- Purpose: holds the ball of a rope's swivelling end against one cheek of a bracket, by filling the space to the other cheek.
- Cheeks: 28 mm apart inside, crossed by an M8 bolt.
- Ball: 12 mm wide, on the bolt, hard against one cheek. Its flat end is 10.6 mm across.
- The rope's end swings 15° any way about the ball. Its barrel then stays just over 14 mm from the bolt's axis, beside the ball.
- The rope's 645 N passes from ball to bolt; this piece takes the bolt's clamping force and, in a sideways swing, up to 170 N along the bolt.
- 500 are needed a year, for workshop air.

What remains between ball and cheek is 28 − 12 = 16 mm, and that sets the length. If the piece were shorter, the ball could slide along the bolt and the rope's end would wander sideways.

The outside is 11 mm, or 10 mm at the chamfered ends, so it backs the ball's flat from 8.2 to 10 mm, about 70% of that ring. At 5.5 mm from the bolt's axis it is also far inside the 14 mm that the swinging barrel leaves free.

The bore is 8.2 mm, which slides over the M8 bolt and lets the bolt be drawn out when the rope is changed. That leaves a wall of 1.4 mm, but only 26 mm² of face at the chamfered ends. At the usual 25 N m an M8 bolt pulls about 16 kN, which puts some 610 MPa on those ends and crushes them, since the steel yields at about 400 MPa. The bolt is therefore tightened to 8 N m and no more; the program notes this beside the bush's sizes, and the assembly drawing has to repeat it for whoever changes the rope. That gives at most 8 / (0.2 × 0.008) = 5000 N, or 195 MPa on the ends, and the bolt's nylon-insert nut keeps it from working loose. Turning a new nut's nylon may use up to 6 N m of the 8, which still leaves 2 / (0.2 × 0.008) = 1250 N of clamping against the 170 N of a sideways swing.

It is turned from free-cutting steel bar and zinc plated. The chamfered outer edges have no burr to tilt it against the ball.

CAD program (FreeCAD, mm):

```python
"""Anchor bush."""

import FreeCAD as App
import Part
from FreeCAD import Vector

LEAD = 0.5  # lead-in chamfer
CHEEK_GAP = 28
ANCHOR_BALL = (16, 12)

# holds the ball of the rope's end against one cheek; its M8 bolt is tightened to 8 N m, since 25 would crush the ends
bore, diameter, length = 8.2, 11, CHEEK_GAP - ANCHOR_BALL[1]

bush = Part.makeCylinder(diameter / 2, length)
rims = [e for e in bush.Edges if isinstance(e.Curve, Part.Circle)]
bush = bush.makeChamfer(LEAD, rims)

result = bush.cut(Part.makeCylinder(bore / 2, length + 2, Vector(0, 0, -1)))
Part.show(result)
```
